This is the door over the battery of a toy cat. A parent opens it with a screwdriver; a child must not, and the screws have to stay in the door.

Datum: body centre, y to the tail, z = 0 at the floor of the recess it lies in, z up into the body. The recess is 20.4 x 71.4 mm with 4.2 mm corners, centred at y 5. The belly's skin is 1.1 mm below the floor at its shallowest, 2.7 mm at the rear screw. Pilot holes sit at (−3.5, −26.5) and (3.5, 36.5). Each starts 4.5 mm above the floor, behind a 2.2 mm hole into which the screw's thread backs out. The screws are 2 x 10, with a 1.4 mm waist under a 3.8 mm head and thread only on the last 4.5 mm.

The cell, 20 g and 14.4 mm across, ends 0.7 mm above the floor over a bay whose mouth is 15.9 x 54.1 mm. A foam pad, 12 x 40 x 2 mm, must hold it still in a half-metre fall. Expect 50 N pushes from outside. Dry use, 100,000 a year.

The screws decide this part. Each passes a 1.7 mm hole: its 2 mm thread has to be turned through once, and then the 1.4 mm waist runs free and the screw can't fall out. Counterbores 4.4 mm wide leave 1 mm of floor under each head and bring the rear one level with the belly; the front one lies deeper.

The plate is 1.6 mm ABS, injection moulded, with about 0.2 to 0.3 mm of gap all round. Where the belly is shallowest, its long edges stand 0.5 mm proud. It rests on the ledges beside the bay, so a push from outside only has to cross 15.9 mm.

A pocket 0.6 mm deep locates the foam. With the 0.7 mm under the cell that leaves 1.3 mm for a 2 mm pad, a squeeze of 35%, which keeps the cell from rattling. The two screws stand on a diagonal, so the door fits either way round.

The model, in FreeCAD:

```python
"""Cell hatch."""

import math
import FreeCAD as App
import Part
from FreeCAD import Vector

DRAFT = 1
THIN = 1.6  # thickness of the plate
SMALL_D = 2
CELL_Y = 5
HATCH_W = 20
HATCH_SCREW = (3.5, 31.5)
HATCH_SUNK = 0.6
PAD_SIZE = (12, 40)
CAPTIVE_HOLE = 1.7


def tan(angle):
    return math.tan(math.radians(angle))


def peg(at, tip, root, r):
    """A round boss or core pin along Z: radius r at its tip, wider toward its root."""
    long = abs(root - tip)
    return Part.makeCone(r, r + long * tan(DRAFT), long, Vector(*at, tip), Vector(0, 0, root - tip))


def outline(corners, grow=0, z=0):
    """A closed line drawn anticlockwise round circles (x, y, r); a negative r is a hollow corner."""
    corners, lines = [(Vector(x, y, z), r + grow) for x, y, r in corners], []
    for (a, ra), (b, rb) in zip(corners, corners[1:] + corners[:1]):
        way = math.atan2(b.y - a.y, b.x - a.x) - math.acos((ra - rb) / (b - a).Length)
        out = Vector(math.cos(way), math.sin(way), 0)
        lines.append((a + out * ra, b + out * rb, out))
    edges = []
    for (p, q, out), (r, _, turn), (b, rb) in zip(lines, lines[1:] + lines[:1], corners[1:] + corners[:1]):
        middle = b + (out + turn).normalize() * rb
        edges += [Part.LineSegment(p, q).toShape(), Part.Arc(q, middle, r).toShape()]
    return Part.Wire(edges)


def pad(corners, tip, root, grow=0):
    """A drafted prism along Z: the outline at its tip, wider toward its root."""
    wider = grow + abs(root - tip) * tan(DRAFT)
    return Part.makeLoft([outline(corners, grow, tip), outline(corners, wider, root)], True, True)


def centred(width, length, r=1, at=(0, 0)):
    x, y = width / 2 - r, length / 2 - r
    return [(at[0] + i * x, at[1] + j * y, r) for i, j in ((-1, -1), (1, -1), (1, 1), (-1, 1))]


def hatch_line():
    return centred(HATCH_W, 2 * HATCH_SCREW[1] + 8, 4, (0, CELL_Y))


def hatch_screws():
    return [(side * HATCH_SCREW[0], CELL_Y + side * HATCH_SCREW[1]) for side in (-1, 1)]


def pad_pocket():
    return pad(centred(*PAD_SIZE, 2, (0, CELL_Y)), -HATCH_SUNK, 1, 0.2)


hatch = pad(hatch_line(), -THIN, 0, -0.05)
hatch = hatch.cut(pad_pocket())
for at in hatch_screws():
    hatch = hatch.cut(peg(at, HATCH_SUNK - THIN, -3, SMALL_D + 0.2))
    hatch = hatch.cut(Part.makeCylinder(CAPTIVE_HOLE / 2, THIN + 2, Vector(*at, -THIN - 1)))

result = hatch
Part.show(result)
```
